Each wing stub of a UAV has an equipment bay that is opened whenever a wing comes off. This is its lid.
- Datum, in plan: x from the aircraft's centre line, y aft from the wing's leading edge.
- It lies on a flat frame with corners at (183, 202), (272, 193), (330, 193), (330, 360) and (183, 360). The frame falls 7.7° outboard and 5.6° aft.
- Ahead of the front edge, between x = 274 and 322, an air inlet must stay open.
- An M4 thumb screw enters the frame at (260, 349). A hook glued below the lid at (228, 206) holds the front.
- A 4 mm thick stiffening ring is glued underneath, from x 193 to 320 and y 224 to 333.
- Suction up to 1.9 kPa.
- Left and right bays mirror each other; 50 lids a year.

The frame is flat, so the lid can be a flat sheet: 1 mm plywood, laser cut and painted. The ring below gives it the stiffness against suction, which adds up to about 1.9 kPa x 0.024 m² = 46 N. A thicker lid would only stand further out of the skin.

The outline is the frame's five corners, projected on to the tilted plane so that the edges meet the frame, with 3 mm radii. It stops at the front edge and leaves the inlet free.

One 4.5 mm hole takes the thumb screw; the hook needs none. With no bend and no countersink, the same piece turned over fits the other side, so one cutting file makes all 50.

CAD program (CadQuery, mm):

```python
"""Left side hatch, laid flat: its underside is at z = 0, and the origin is the point of the frame's plane over (256, 277) in plan."""

import cadquery as cq

HATCH = 1
SIDE_HATCH = [(183, 202), (272, 193), (330, 193), (330, 360), (183, 360)]
SIDE_PLANE = cq.Plane(
    cq.Location((256, 277, 40.5))
    * cq.Location((0, 0, 0), (1, 0, 0), -5.6)
    * cq.Location((0, 0, 0), (0, 1, 0), 7.7)
)
SIDE_KNOB = (260, 349)
CLEAR_M4 = 4.5


def outline(points, radius):
    """A polygon with rounded corners."""
    return cq.Sketch().polygon([*points, points[0]]).vertices().fillet(radius).reset()


def on_side_plane(x, y):
    """The point of a side hatch's plane that lies over (x, y), in that plane's own coordinates."""
    normal, origin = SIDE_PLANE.zDir, SIDE_PLANE.origin
    z = origin.z - (normal.x * (x - origin.x) + normal.y * (y - origin.y)) / normal.z
    spot = SIDE_PLANE.toLocalCoords(cq.Vector(x, y, z))
    return spot.x, spot.y


lid = (
    outline([on_side_plane(*corner) for corner in SIDE_HATCH], 3)
    .push([on_side_plane(*SIDE_KNOB)])
    .circle(CLEAR_M4 / 2, mode="s")
    .reset()
)

result = cq.Workplane("XY").placeSketch(lid).extrude(HATCH)
```
